Job: the rear half of a split inner bearing ring in a robot joint. It closes the crossed roller race and takes the thread of the bolts that hold the arm's link.

Datum is the split face, with heights forward. The front half has a 24 mm bore and lies on this face. Rollers of 2.5 mm run at 45° on a 36 mm circle at height 0.

Eight M2.5 link bolts come from the front on a 28.8 circle at 22.5° + 45°k and reach −3.5; each needs at least 380 N of tension. On the same circle at 45° + 90°k, M2 × 5 pan head screws (head 3.5 × 1.3) come from behind and must reach 3 mm into the front half.

Behind, a fixed gear diaphragm lies at −4.65. A fixed collar of 35.8 bore rises to −3. A 20 mm gear sleeve passes through the centre and flexes by a few tenths. All runs in grease. Make 1,500 a year.

The diaphragm leaves 4.65 mm behind the split, and the link bolts want as much thread as they can get. A body 3.5 mm high uses their full reach and keeps 1.15 mm of air.

It is turned from 16MnCr5 tube, because the flank must be hard and the threads tough. Holes are made soft, and only the flank is case-hardened. Flank, split face and spigot are then ground as one profile, so that the two halves of the race meet true.

The spigot is 23.99 across and 1.2 high, for 0.01 of play in the front half. The 21.6 bore gives the sleeve 0.8 mm all round and leaves the spigot a 1.2 mm wall. Outside, 35.2 clears the fixed collar by 0.3.

Counterbores 1.5 deep sink the pan heads by 0.2 and leave 2 mm under them, so a 5 mm screw gets its 3 mm in the front half.

The model, in build123d:

```python
"""Lower race. The lower half of the inner ring: flank, joint face and spigot are ground together. The link's eight bolts screw into it, and so clamp the split. Here z = 0 is the rear face, and the split face, the brief's datum, lies at z = 3.5."""

import math
from build123d import *

EDGE = 0.3
SLIP = 0.01
M2_CLEAR = 2.2
M25 = 2.5
M25_MOUTH = 3
PAN_BORE_D, PAN_BORE_H = 3.8, 1.5
ROLLER_D = 2.5
ROLLER_CIRCLE = 36
RACE_V = ROLLER_D * math.sqrt(2)  # across the raceway's corners, with no play: the rings are gauged, and take the grade of rollers that is 0.002 tight
INNER_BORE = 24
INNER_LAND_D = 35.2
LOWER_H, LOWER_BORE, LOWER_SPIGOT_H = 3.5, 21.6, 1.2
CLAMP_ANGLES = [45 + 90 * k for k in range(4)]
OUTPUT_CIRCLE = 28.8
OUTPUT_ANGLES = [22.5 + 45 * k for k in range(8)]


def polar(circle, angle):
    """x, y on a circle of that diameter."""
    return circle / 2 * math.cos(math.radians(angle)), circle / 2 * math.sin(math.radians(angle))


def spots(circle, angles, z=0, up=True):
    """Places on a bolt circle, with x outward, on a face that looks up or down."""
    return [Pos(*polar(circle, a), z) * Rot(0, 0, a) * Rot(0 if up else 180, 0, 0) for a in angles]


def chamfered(corners):
    """A half section's (diameter, z) points, from corners (diameter, z) and (diameter, z, chamfer)."""
    points = []
    for k, (d, z, *size) in enumerate(corners):
        for other in (corners[k - 1], corners[(k + 1) % len(corners)]) if size else ():
            share = size[0] / math.hypot((other[0] - d) / 2, other[1] - z)
            points.append((d + (other[0] - d) * share, z + (other[1] - z) * share))
        points += [] if size else [(d, z)]
    return points


def half_section(corners):
    """The sketch that a round piece is revolved from."""
    with BuildSketch(Plane.XZ) as sketch:
        with BuildLine():
            Polyline([(d / 2, z) for d, z in chamfered(corners)], close=True)
        make_face()
    return sketch.sketch


RACE_IN = ROLLER_CIRCLE - RACE_V
INNER_FLANK = (INNER_LAND_D - RACE_IN) / 2
LOWER_RACE_SECTION = [
    (LOWER_BORE, 0, EDGE), (INNER_LAND_D, 0, EDGE), (INNER_LAND_D, LOWER_H - INNER_FLANK), (RACE_IN, LOWER_H), (INNER_BORE - SLIP, LOWER_H),
    (INNER_BORE - SLIP, LOWER_H + LOWER_SPIGOT_H, EDGE), (LOWER_BORE, LOWER_H + LOWER_SPIGOT_H)]

with BuildPart() as race:
    revolve(half_section(LOWER_RACE_SECTION), Axis.Z)
    with Locations(spots(OUTPUT_CIRCLE, CLAMP_ANGLES, up=False)):
        CounterBoreHole(M2_CLEAR / 2, PAN_BORE_D / 2, PAN_BORE_H)
    with Locations(spots(OUTPUT_CIRCLE, OUTPUT_ANGLES, up=False)):
        CounterSinkHole(M25 / 2, M25_MOUTH / 2, counter_sink_angle=90)

result = race.part
```
